Rod-side cap of a gas-backed fluid damper for a prosthetic knee, rated 80 bar. Ten a year. Datum: the tube's end face; depths run inward.

- Tube: 42 mm outside; M40 × 1, 7.5 mm deep; 38 mm bore from 10.4 mm, sealed by an O-ring 35.5 × 1.5. The piston comes up to 31.3 mm.
- Rod: 8 mm, in a lined bush 8 × 10 × 8, with a U-cup 8 × 14 × 4 held by a pressed ring 16 mm across and 2 mm thick.
- A ring-shaped floating piston, 10 mm high with a 22.2 mm bore, slides round this part with 6 mm of travel and parts gas from fluid.
- Gas: 15 bar, at most 25 when the rod has displaced 2.7 cm³. It is charged from outside through an M6 valve 8 mm long.
- At full stroke the rod's eye, 14 by 12 mm, comes down to 6.2 mm and lands on a rubber ring 17 × 5.
- The fluid carries iron powder.

One piece has to close the tube, guide the rod and carry the floating piston, so everything is concentric and turned in 7075. Anodising protects the sliding nose from the iron.

The nose is 22 mm across and 16.5 mm long: 10 for the floating piston, 6 for its travel and a little over.

Those 6 mm alone hold 4.5 cm³ of gas. Losing 2.7 of it would drive the pressure from 15 to about 37 bar. A ring groove, 23 to 32 mm across and 7 mm deep, adds 2.7 cm³ and keeps it near 24. The valve's port opens into this groove.

Outside, a well 19 mm wide and 13 mm deep from the flange's top takes the rubber ring and lets the eye dip in, which saves damper length. Its width clears the eye's 18.4 mm diagonal. Below follow the bush, then the seal at the fluid's end. The flange is 3 mm thick, with two 3 mm holes for a pin spanner.

CAD program (CadQuery, mm):

```python
"""Gland. z = 0 is the tube's end face and z points outward, so depths in the tube are negative."""

import cadquery as cq

PITCH = {2: 0.4, 3: 0.5, 4: 0.7, 5: 0.8, 6: 1, 8: 1.25, 10: 1.5}
LEAD_IN = 0.5
ROD_BUSH = (8, 10, 8)
TUBE_D = 42
BORE = 38
CAP_THREAD = 40
CAP_FLANGE, CAP_RELIEF, CAP_THREAD_L, CAP_GROOVE_AT, CAP_SPIGOT, CAP_PLAY = 3, 2, 5, 10.8, 14, 0.06
O_ROOT = 35.6
O_WIDTH = 2.1
GAS_THREAD, GAS_THREAD_L, GAS_DRILL_L, GAS_WAY, GAS_AT = 6, 5, 8, 2, (0, 14.2)
GAS_GROOVE = (23, 32)
GAS_GROOVE_DEEP = 7
GUIDE_D, GUIDE_L, GUIDE_PLAY, GUIDE_LEAD_IN = 22, 16.5, 0.04, 1.5  # the gland's nose, on which the floating piston slides
SEAL_D = 14
SEAL_GROOVE = 5
RETAINER_D = 16
RETAINER_T = 2
ROD_CLEAR = 8.3
WRENCH_D = 3
WRENCH_AT = 15
WRENCH_DEEP = 3
BUMPER_SUNK = 13
BUMPER_WELL = 19


def cap_outside(length):
    """The cap's outside, with depths counted positive from the face that bears on the tube: flange, relief, thread, land and O-ring groove."""
    land, relief, end = (BORE - CAP_PLAY) / 2, CAP_THREAD / 2 - 0.8, CAP_RELIEF + CAP_THREAD_L
    return [(TUBE_D / 2 - LEAD_IN, -CAP_FLANGE), (TUBE_D / 2, LEAD_IN - CAP_FLANGE), (TUBE_D / 2, 0), (relief, 0), (relief, CAP_RELIEF), (CAP_THREAD / 2, CAP_RELIEF), (CAP_THREAD / 2, end - 0.6), (CAP_THREAD / 2 - 0.6, end), (land, end),
            (land, CAP_GROOVE_AT), (O_ROOT / 2, CAP_GROOVE_AT), (O_ROOT / 2, CAP_GROOVE_AT + O_WIDTH), (land, CAP_GROOVE_AT + O_WIDTH), (land, length - 0.4), (land - 0.4, length)]


GLAND_END, GUIDE_R = -CAP_SPIGOT - GUIDE_L, (GUIDE_D - GUIDE_PLAY) / 2
GLAND_BUSH_TOP, GLAND_SEAL_TOP, RETAINER_TOP = CAP_FLANGE - BUMPER_SUNK, GLAND_END + RETAINER_T + SEAL_GROOVE, GLAND_END + RETAINER_T
GLAND_SECTION = [(RETAINER_D / 2 + 0.3, GLAND_END), (GUIDE_R - LEAD_IN, GLAND_END), (GUIDE_R, GLAND_END + GUIDE_LEAD_IN), (GUIDE_R, -CAP_SPIGOT), *[(r, -z) for r, z in cap_outside(CAP_SPIGOT)[::-1]],
                 (BUMPER_WELL / 2 + LEAD_IN, CAP_FLANGE), (BUMPER_WELL / 2, CAP_FLANGE - LEAD_IN), (BUMPER_WELL / 2, GLAND_BUSH_TOP), (ROD_BUSH[1] / 2 + 0.3, GLAND_BUSH_TOP), (ROD_BUSH[1] / 2, GLAND_BUSH_TOP - 0.3),
                 (ROD_BUSH[1] / 2, GLAND_BUSH_TOP - ROD_BUSH[2]), (ROD_CLEAR / 2, GLAND_BUSH_TOP - ROD_BUSH[2]), (ROD_CLEAR / 2, GLAND_SEAL_TOP), (SEAL_D / 2, GLAND_SEAL_TOP), (SEAL_D / 2, RETAINER_TOP + 0.8), (SEAL_D / 2 + 0.3, RETAINER_TOP),
                 (RETAINER_D / 2, RETAINER_TOP), (RETAINER_D / 2, GLAND_END + 0.3)]

gas_groove = (
    cq.Workplane("XY", origin=(0, 0, -CAP_SPIGOT))
    .circle(GAS_GROOVE[1] / 2)
    .circle(GAS_GROOVE[0] / 2)
    .extrude(GAS_GROOVE_DEEP)
)

gland = (
    cq.Workplane("XZ")
    .polyline(GLAND_SECTION)
    .close()
    .revolve(360, (0, 0, 0), (0, 1, 0))
    .cut(gas_groove)
)

# the tapped hole: the thread at its major diameter, then the tap drill
gland = (
    gland.faces(">Z")
    .workplane(origin=(0, 0, CAP_FLANGE))
    .pushPoints([GAS_AT])
    .hole(GAS_THREAD, GAS_THREAD_L + 1.5)
    .pushPoints([GAS_AT])
    .hole(GAS_THREAD - PITCH[GAS_THREAD], GAS_DRILL_L)
    .pushPoints([GAS_AT])
    .hole(GAS_WAY, CAP_FLANGE + CAP_SPIGOT)
    .pushPoints([(WRENCH_AT, 0), (-WRENCH_AT, 0)])  # for a pin spanner
    .hole(WRENCH_D, WRENCH_DEEP)
)

result = gland
```
